The frame of an overhead hoist vehicle is a deck with two legs hanging from it. Three bars below the deck brace the legs against each other. Sizes are from the bar's middle: x along it, y toward the outside of the vehicle.

- The legs' inner faces stand at x ±228. Each leg is 10 mm thick and has one 6.6 mm hole on the bar's axis.
- A cover panel or a backplate bears on the bar at y 7, with M4 screws at x ±173.
- Toward the inside, sheet liners on the legs begin at y −8.
- In an emergency stop at 2.2 m/s², a caught 10 kg pod pushes one leg with 10 × 2.2 = 22 N, 396 mm below the lower bars. Both legs must share this push.
- One piece has to serve all three places: 900 a year.

The bar sets the distance between the legs, so its length is the working size: 456 mm between two milled end faces. It is a plain rectangular bar of aluminium 6061-T6.

The push of 22 N hardly stresses it; the joints matter more. Each end has only one M6 screw, so the end face must keep the leg square. I make it 24 mm high for that. The width of 14 mm ends 1 mm short of the liner and leaves 4 mm of metal beside the M6 thread.

The end threads are 20 mm deep. The M4 holes for the panel lie 55 mm from the ends, well past them, and go right through. The bar is therefore the same from either side and either end, and a fitter can't put it in the wrong way round.

The model, in build123d:

```python
"""Tie bar."""

from build123d import *

def grid(xs, ys):
    return [(x, y) for x in xs for y in ys]


def both(half, middle=0):
    return (middle - half, middle + half)


LEG_X = 228
TIE_W, TIE_H, TIE_TAP_DEEP = 14, 24, 20
TIE_SCREW_X = both(173)
UP = (0, 0, 1)
FAR = (0, 1, 0)
RIGHT = (1, 0, 0)
CENTRE = [(0, 0)]
CUT = Mode.SUBTRACT


def outline(points):
    """A sketch through corners (x, y) or (x, y, radius)."""
    with BuildSketch() as sketch:
        Polygon(*[p[:2] for p in points], align=None)
        for x, y, *radius in points:
            if radius:
                fillet(sketch.vertices().sort_by_distance((x, y, 0))[0], radius[0])
    return sketch.sketch


def rectangle(xs, ys, *radius):
    return [(xs[0], ys[0], *radius), (xs[1], ys[0], *radius), (xs[1], ys[1], *radius), (xs[0], ys[1], *radius)]


def push(sketch, span, axis="Z", mode=Mode.ADD):
    """Extrudes a sketch over a span. Its coordinates are y, z along X; x, z along Y; x, y along Z."""
    start, end = sorted(span)
    plane, way = {"X": (Plane.YZ.offset(start), RIGHT), "Y": (Plane.XZ.offset(-start), FAR), "Z": (Plane.XY.offset(start), UP)}[axis]
    extrude(plane * sketch, end - start, dir=way, mode=mode)


def prism(points, span, axis="Z", mode=Mode.ADD):
    push(outline(points), span, axis, mode)


def block(xs, ys, zs, radius=None, mode=Mode.ADD):
    prism(rectangle(xs, ys, *[radius] * bool(radius)), zs, mode=mode)


def rod(diameter, span, at=CENTRE, axis="Z", mode=Mode.ADD):
    with BuildSketch() as sketch:
        with Locations(*at):
            Circle(diameter / 2)
    push(sketch.sketch, span, axis, mode)


def holes(diameter, span, at=CENTRE, axis="Z"):
    rod(diameter, span, at, axis, CUT)


with BuildPart() as part:
    block(both(LEG_X), both(TIE_W / 2), both(TIE_H / 2))
    for end in both(LEG_X):
        holes(6, both(TIE_TAP_DEEP, end), axis="X")
    holes(4, both(TIE_W / 2), grid(TIE_SCREW_X, [0]), "Y")

result = part.part
```
